Under its nose a robot vacuum cleaner has one swivelling caster. You are designing the fork that carries the roller.

Datum: swivel axis at floor level. The chassis has a round pocket for it, 35.6 mm wide at the chassis underside, 10 mm up, and about 35 mm wide near its flat roof, 30 mm up. From 11 mm ahead of the axis the underside climbs forward as a ramp of 27°, so the pocket's front edge lies 13.5 mm up. A 4 mm steel stem, fixed in the fork, turns in a 4.2 mm bore in that roof.

The roller is 18 mm in diameter and 13 mm wide at its hub. It turns on a 2.5 mm steel pin, 18 mm long, and touches the floor.

If the robot is tipped forward, its full 34 N rests here. It must trail by itself when the robot turns. When the nose has ridden up on a sill, the sill's edge slides along the chassis underside and meets the fork; it must not catch there. Hair and dust are everywhere. 100,000 a year.

The fork must swivel easily, trail, and slide over a sill. Acetal does the sliding without grease, and moulding gives the shape in one piece.

The axle lies 7 mm behind the swivel axis. The roller then reaches 16 mm out, which still turns inside the pocket. Against the roof the fork bears only on a collar 6 mm across, so friction acts at about 2.5 mm radius against the 7 mm of trail.

The stem presses into a 3.92 mm bore, 8 mm long. Two cheeks, 13.4 mm apart at their root and 2 mm thick at the axle, hold the pin: 17 N on 2.5 × 2 mm is 3.4 MPa.

Round them runs a skirt 32 mm across. Its underside is a cone about the roller, from 13.2 mm down to 3.2 mm above the floor, so a sill's edge is led down to the roller instead of hitting a wall. An arch at the rear lets the roller through, and notches in the skirt let the pin in.

The model, in build123d:

```python
"""Caster fork. Its underside is a cone about the roller: it carries on the chassis's ramp, and hands a sill to the roller 3 mm above the floor."""

import math
from build123d import *

WALL = 2
DRAFT, LEAST_DRAFT = 0.7, 0.55
SHUT_OFF = 4  # the lean of an edge along which one half of a mould shuts on the other
COVE = WALL / 2
CASTER_TRAIL = 7
CASTER_ROLLER_D = 18
CASTER_D = 32
CASTER_SEAT_Z = 30
CASTER_THRUST_D = 6
CASTER_THRUST_H = 0.5
CASTER_FOOT_Z, CASTER_FOOT_R, CASTER_WAIST_Z, CASTER_PIN_L = 3.2, 9.6, 13.2, 18
CASTER_ARCH_W, CASTER_ARCH_Z = 16.5, 17  # the fork's skirt is open behind the roller


def rect(x0, x1, y0, y1, radius=0):
    with BuildSketch() as sketch:
        with Locations(((x0 + x1) / 2, (y0 + y1) / 2)):
            Rectangle(abs(x1 - x0), abs(y1 - y0))
        if radius:
            fillet(sketch.vertices(), radius)
    return sketch.sketch


def pad(length, width, at=(0, 0), radius=0):
    return rect(at[0] - length / 2, at[0] + length / 2, at[1] - width / 2, at[1] + width / 2, radius)


def discs(diameter, *places):
    with BuildSketch() as sketch:
        with Locations(*(places or [(0, 0)])):
            Circle(diameter / 2)
    return sketch.sketch


def outline(*points):
    """A closed outline. A third number rounds that corner."""
    with BuildSketch() as sketch:
        Polygon(*[p[:2] for p in points], align=None)
        for x, y, radius in (p for p in points if len(p) == 3):
            fillet(sketch.vertices().sort_by_distance((x, y, 0))[0], radius)
    return sketch.sketch


def both(*sketches):
    """Each sketch, and its mirror image on the left."""
    return [s for sketch in sketches for s in (sketch, sketch.mirror(Plane.YZ))]


def drafted(sketches, start, end, draft=DRAFT, on=Plane.XY):
    """Sketches extruded from one level to another, narrowing by the draft on the way."""
    way, bodies = math.copysign(1, end - start), []
    for sketch in sketches if isinstance(sketches, list) else [sketches]:
        for face in sketch.faces():
            body = extrude(face, abs(end - start), dir=(0, 0, way), mode=Mode.PRIVATE).solid()
            if draft:
                sides = [f for f in body.faces() if abs(f.normal_at().Z) < 0.01]
                body = body.draft(sides, Plane((0, 0, 0), z_dir=(0, 0, way)), draft)
            bodies.append(on.location * Pos(0, 0, start) * body)
    return bodies


def rise(sketches, start, end, draft=DRAFT, on=Plane.XY):
    """Adds a wall, rib or boss that grows from start to end."""
    add(drafted(sketches, start, end, draft, on))


def sink(sketches, start, end, draft=DRAFT, on=Plane.XY):
    """Cuts a pocket that is open at start and ends at end."""
    add(drafted(sketches, start, end, draft, on), mode=Mode.SUBTRACT)


def level_edges(level, select=Select.ALL):
    """The edges of the piece being built that lie at one height."""
    return edges(select).filter_by(lambda edge: all(abs((edge @ t).Z - level) < 0.01 for t in (0, 0.5, 1)))


def cup(sketch, start, end, radius, draft=DRAFT):
    """The outside of a cup or the room in it: drafted from its mouth at start to a floor with rounded edges."""
    with BuildPart() as body:
        rise(sketch, start, end, draft)
        fillet(level_edges(end), radius)
    return body.part


def bore(diameter, places, start, end, on=Plane.XY):
    sink(discs(diameter, *places), start, end, 0, on)


def turned(section, at=(0, 0), arc=360, start=0):
    """A section (radius, height) revolved about an upright axis."""
    return Pos(*at) * Rot(0, 0, start) * revolve(Plane.XZ * section, Axis.Z, arc, mode=Mode.PRIVATE)


def spin(*points, at=(0, 0), mode=Mode.ADD):
    add(turned(outline(*points), at), mode=mode)


def caster_arch():
    return drafted(rect(-CASTER_ARCH_W / 2, CASTER_ARCH_W / 2, -CASTER_D / 2 - 3, -CASTER_TRAIL - 3), CASTER_FOOT_Z - 1, CASTER_ARCH_Z, SHUT_OFF)[0]


foot, waist, axle = CASTER_FOOT_Z, CASTER_WAIST_Z, (-CASTER_TRAIL, CASTER_ROLLER_D / 2)
reach = CASTER_D / 2 + CASTER_TRAIL + 0.2
with BuildPart() as fork:
    add(cup(discs(CASTER_D), waist, 24, COVE + WALL, 1))
    rise(discs(CASTER_D), waist, foot, 1)
    rise(discs(9), 24, CASTER_SEAT_Z - CASTER_THRUST_H)
    fillet(level_edges(24, Select.LAST), COVE)
    rise(discs(CASTER_THRUST_D), CASTER_SEAT_Z - CASTER_THRUST_H, CASTER_SEAT_Z)
    sink(discs(CASTER_D - 3.5), foot, 22, 1)
    sink(pad(CASTER_D + 2, 4, (0, axle[0])), foot, axle[1] + 2)  # the pin goes in through these notches
    add(caster_arch(), mode=Mode.SUBTRACT)
    add([cheek & drafted(discs(CASTER_D - 2), 23, foot)[0] for cheek in drafted(both(rect(6.7, CASTER_PIN_L / 2, -20, 20)), 22, foot, LEAST_DRAFT)])
    fillet(level_edges(22), COVE)
    spin((CASTER_FOOT_R, foot), (reach, waist), (reach, foot), at=(0, axle[0]), mode=Mode.SUBTRACT)
    bore(3.92, [(0, 0)], 22, CASTER_SEAT_Z)
    bore(2.44, [axle], -10, 10, Plane.YZ)

result = fork.part
```
